Low on the right side of an incubator, a recess holds the power switch, mains plug and gas tube, and a cover must keep a stray knee from switching off a running culture. The recess opens in a flat painted side panel over a length of 395 mm and up to 88 mm above the floor; its tallest fitting ends 9 mm inside the panel's face, and cord and tube leave downwards. Screw holes for 4.2 mm tapping screws lie 56 mm above the floor, one 12 mm in front of the opening and one 25 mm behind it. The cover comes off only to reach the switch or the connections, is wiped with 70% ethanol, should add next to nothing to the cabinet's width, and is needed 2,000 times a year.

All fittings end inside the side panel's face, so a flat plate is enough, and it adds only 1 mm and two screw heads to the width. It is 1 mm DC01, laser cut and powder coated to match the panel and stand ethanol. There is no fold and no tool.

The plate measures 462 x 72 mm. It overlaps the opening by 22 mm in front and 45 mm behind, which takes in both screws, and by 6 mm above, where the panel's edge supports it against a knock. The lower edge ends 22 mm above the floor, and the recess stays open beneath it, so cord and tube run out without a cut-out in the plate.

Two screws in 4.5 mm holes hold it. They make switching off slow, which is the price of the guard. The corners are rounded to 3 mm, since legs and cleaning cloths brush past them.

CAD program (OpenSCAD, mm):

```openscad
// Switch cover, in its place on the cabinet: x runs right from the cabinet's middle,
// y back from its front face behind the door, z up from the floor.
// The recess opens from y = 120 to y = 515.

$fn = 96;

HALF = 385;
BASE_Z = 22;
SHEET = 1;
COVER_Y = [98, 560];
COVER_Z = 94;
CORNER_R = 3;
CLEAR = 4.5;
COVER_SCREWS = [for (y = [108, 540]) [y, 56]];

module cover_profile() {
    difference() {
        offset(r = CORNER_R) offset(delta = -CORNER_R)
            translate([COVER_Y[0], BASE_Z])
                square([COVER_Y[1] - COVER_Y[0], COVER_Z - BASE_Z]);
        for (p = COVER_SCREWS)
            translate(p) circle(d = CLEAR);
    }
}

translate([HALF, 0, 0])
    rotate([90, 0, 90])
        linear_extrude(height = SHEET)
            cover_profile();
```
